Two of these bars, front and rear, carry a drone's payload tray on soft damping balls. One design serves both places. Datum: midway between the two posts that hold the bar, x along it, y away from the drone's centre.

- Posts: 8 mm diameter, at x = ±47, each with an M4 screw from below.
- Balls, three at each end: (±93.5, -6), (±110.5, -6), (±102, 9). They snap into 9 mm holes in a 3 mm panel.
- The worst landing puts 50 N downward on each group of three.
- The rear bar holds two aerials at x = ±20, which snap into 6.5 mm holes in a 3 mm panel.
- On the front bar a bundle of thin wires rises through the datum and must not chafe.
- 300 a year.

Balls and aerials both snap into a 3 mm panel, so the thickness is settled: 3 mm carbon-cloth phenolic laminate, routed.

Each end is a cantilever from its post. The balls' centre lies 55 mm outboard, so 50 N gives 2.75 N m. The bar is 24 mm wide. The moment stays the same between the posts, where an aerial hole leaves 17.5 mm, with a section modulus of 26.3 mm³, and the stress is 105 MPa. That is fair for this laminate in a rare hard landing.

The ends widen to hold the triangle of ball holes. In the middle a 32 mm round makes up for the 14 mm hole that the wires pass through. All outside corners have 5 mm radii. A square routed carbon edge cuts insulation that rubs on it, and would chafe the front bar's wires, so both rims of the wire hole are rounded to 0.5 mm and sanded smooth.

Both bars get the wire hole and the aerial holes, though each needs only one of the two. The outline is symmetrical end to end, so a bar turned half round fits the other place and the shop keeps one file and one stock item.

The model, in CadQuery:

```python
"""Damper bar, drawn in the rear place. The origin is the drone's centre; the brief's datum lies at x = 0, y = 88."""

import cadquery as cq

CLEAR = {2.5: 2.7, 3: 3.2, 4: 4.3}
THICK_SHEET = 3
DAMPER_NECK = 9
CORNERS = [(1, 1), (-1, 1), (-1, -1), (1, -1)]
DAMPER_CLUSTER = [(93.5, 82), (110.5, 82), (102, 97)]
DAMPERS = [(a * x, b * y) for a, b in CORNERS for x, y in DAMPER_CLUSTER]
POST_X = 47
POST_Y = 88
POSTS = [(a * POST_X, b * POST_Y) for a, b in CORNERS]
AERIAL_X = 20
AERIAL_HOLE = 6.5
LOOM_BORE = 14
LOOM_EDGE = 0.5

half = [(80, 76), (86, 72), (120.5, 72), (120.5, 88), (109, 107), (95, 107), (89, 100)]
boss = cq.Workplane("XY").center(0, POST_Y).circle(16).extrude(THICK_SHEET)

bar = (
    cq.Workplane("XY")
    .polyline(half + [(-x, y) for x, y in reversed(half)])
    .close()
    .extrude(THICK_SHEET)
    .union(boss)
    .edges("|Z")
    .fillet(5)
)

bar = (
    bar.faces(">Z")
    .workplane(origin=(0, 0, 0))
    .pushPoints([(0, POST_Y)])
    .hole(LOOM_BORE)  # on the front bar the wires pass here
    .pushPoints([(-AERIAL_X, POST_Y), (AERIAL_X, POST_Y)])
    .hole(AERIAL_HOLE)
    .pushPoints(DAMPERS[:6])
    .hole(DAMPER_NECK)
    .pushPoints(POSTS[:2])
    .hole(CLEAR[4])
)

rims = bar.edges("%CIRCLE").filter(lambda e: abs(e.radius() - LOOM_BORE / 2) < 0.01)
result = rims.fillet(LOOM_EDGE)  # sanded smooth, so that the wires don't chafe
```
